- Job: the ground plate of one link in a steel crawler chain. It grips soil and keeps stones out of the joint.
- Datum: the link's own joint. y runs to the next joint at 135 mm, x across from the chain's centre.
- Link seat: 29 mm below the joint, reaching 64 mm out at the wide bolts.
- Bolts: M12 at x ±52, y 44.5 and x ±40, y 90.5.
- Road pads: 12 mm holes at x ±147.5 in the same rows.
- Round the joint, link bosses have a radius of 27 mm from x 20 to 37, and 25 mm from 37 to 59.
- Neighbouring shoes turn up to 31° on the drive wheel and 34° on the idler.
- Width: 400 mm, to match the fleet's spares.
- Load: 10 kN on an outer edge.
- Mud must escape from between the links.
- 6,480 a year. The maker cannot roll sections.

At 6,480 a year, and with no way to roll the section, a forging die pays. It forms the profile, and the mud slots and notches are punched hot. The bolt and pad holes are drilled afterwards.

- The plate is 7 mm thick with three grousers, 16 mm high and 52 mm apart. Their section modulus is about 3,400 mm³, so 10 kN at 136 mm beyond the seat gives 400 MPa. 42CrMo4 hardened to 42 HRC bears that and resists wear.
- A lip of 33 mm outside radius curls round the joint, about 1 mm clear of the next shoe's tail. Outside the notches it covers the joint up to about 33° of turn, so a narrow gap opens on the idler. The notches cut right through the lip: there only the link bosses fill the opening, 7 mm or more short of the next shoe's tail, so small stones can get in. To keep out all but grit, the tail's top must stay level with the link seat right to its end from x 23 to 55, instead of sloping away: that leaves 3 to 5 mm to the bosses, and still passes through the notches.
- Two notches, 38 mm wide, clear the 27 mm bosses, which the lip's 26 mm inner radius would hit.
- Two slots, 61 and 43 mm long, let mud out between the bolts.
- The ends have 5° of draft, the slots 7°.

The part in OpenSCAD (millimetres):

```openscad
// Shoe.

$fn = 96;
eps = 0.01;

FORGE_DRAFT = 5;
PUNCH_DRAFT = 7;
PITCH = 135;
SEAT = 29;
BOLT_ROWS = 46;
BOLT_WIDE = 104;
BOLT_NARROW = 80;
SHOE_BOLT_HOLE = 13;
SHOE_BOLTS = [[BOLT_WIDE / 2, (PITCH - BOLT_ROWS) / 2], [BOLT_NARROW / 2, (PITCH + BOLT_ROWS) / 2]];
SHOE_W = 400;
SHOE_T = 7;
GROUSER_H = 16;
GROUSER_TIP = 8;
GROUSER_BASE = 14;
GROUSER_STEP = 52;
LIP_R = 33;
LIP_ANGLE = 45;
LIP_ROOT = 8;
TAIL_START = 19;
TAIL_END = 7;
MUD_SLOTS = [61, 43];
MUD_SLOT_W = 20;
PAD_HOLES = 295;
PAD_HOLE_D = 12;
NOTCH_X = 39;  // at the lip's tip
NOTCH_W = 38;
NOTCH_R = 7;
PIN_Z = SEAT + SHOE_T + GROUSER_H;

function lip_point(r, angle) = [-r * sin(angle), -r * cos(angle)];

// The arc of radius r that rounds corner b, between its neighbours a and c
function fillet(a, b, c, r, steps = 12) =
    let (u = (a - b) / norm(a - b),
         v = (c - b) / norm(c - b),
         half = acos(u * v) / 2,
         centre = b + (u + v) / norm(u + v) * r / sin(half),
         from = b + u * r / tan(half) - centre,
         start = atan2(from[1], from[0]),
         sweep = (cross(u, v) > 0 ? -1 : 1) * (180 - 2 * half))
    [for (i = [0:steps]) centre + r * [cos(start + sweep * i / steps), sin(start + sweep * i / steps)]];

function xy(p) = [p[0], p[1]];

// Each point is [x, y, radius]; a radius of 0 leaves the corner sharp
function rounded(points) =
    [for (i = [0:len(points) - 1])
        each points[i][2] == 0
            ? [xy(points[i])]
            : fillet(xy(points[i - 1]), xy(points[i]), xy(points[i + 1]), points[i][2])];

SHOE_TAIL = [[PITCH - TAIL_START, -SEAT, 0], [PITCH - TAIL_END, -LIP_R - 1, 0]];

face = -SEAT - SHOE_T;
tip = -PIN_Z;

module profile() {
    grousers = [for (k = [1, 0, -1])
        for (p = [[1, GROUSER_BASE, face, 3], [1, GROUSER_TIP, tip, 1.5],
                  [-1, GROUSER_TIP, tip, 1.5], [-1, GROUSER_BASE, face, 3]])
            [PITCH / 2 + k * GROUSER_STEP + p[0] * p[1] / 2, p[2], p[3]]];
    step = LIP_ANGLE / 24;
    polygon(concat(
        rounded(concat(
            [[LIP_ROOT, -SEAT, 0]],
            SHOE_TAIL,
            [for (i = [1:len(grousers) - 1]) grousers[i]],
            [[0, -LIP_R, 0]])),
        [for (i = [1:24]) lip_point(LIP_R, i * step)],
        [for (i = [24:-1:0]) lip_point(LIP_R - SHOE_T, i * step)]));
}

// A round punch that widens downwards from radius r at z = 0
module punch(r, depth, draft) {
    translate([0, 0, -depth])
        cylinder(h = depth + eps, r1 = r + depth * tan(draft), r2 = r - eps * tan(draft));
}

module mud_slot(length) {
    hull()
        for (side = [1, -1])
            translate([side * (length - MUD_SLOT_W) / 2, 0, 0])
                punch(MUD_SLOT_W / 2, SHOE_T + 1, PUNCH_DRAFT);
}

module notch() {
    hull()
        for (x = [NOTCH_R - NOTCH_W / 2, NOTCH_W / 2 - NOTCH_R], y = [NOTCH_R - 2 * LIP_R, -NOTCH_R])
            translate([x, y, 0])
                punch(NOTCH_R, LIP_R, FORGE_DRAFT);
}

// The triple-grouser section, with its mud slots and notches punched hot. Its lip curls round the pin,
// over the tail of the shoe ahead. Forged, not rolled
module shoe_forging() {
    lean = tan(FORGE_DRAFT);
    difference() {
        intersection() {
            rotate([90, 0, 90])
                linear_extrude(SHOE_W + 10, center = true)
                    profile();
            rotate([90, 0, 0])
                linear_extrude(4 * PITCH, center = true)
                    polygon([for (p = [[-1, tip - 1], [1, tip - 1], [1, 0], [-1, 0]])
                        [p[0] * (SHOE_W / 2 + (p[1] + SEAT) * lean), p[1]]]);
        }
        for (i = [0, 1])
            translate([0, SHOE_BOLTS[i][1], -SEAT])
                mud_slot(MUD_SLOTS[i]);
        // room for the links
        for (side = [1, -1])
            translate([side * NOTCH_X, LIP_ROOT - 2, lip_point(LIP_R - SHOE_T, LIP_ANGLE)[1] + 0.5])
                notch();
    }
}

SHOE_HOLES = [for (bolt = SHOE_BOLTS)
    for (hole = [[bolt[0], SHOE_BOLT_HOLE], [PAD_HOLES / 2, PAD_HOLE_D]])
        for (side = [1, -1])
            [side * hole[0], bolt[1], hole[1]]];

difference() {
    shoe_forging();
    for (hole = SHOE_HOLES)
        translate([hole[0], hole[1], -PIN_Z])
            cylinder(h = PIN_Z, d = hole[2]);
}
```
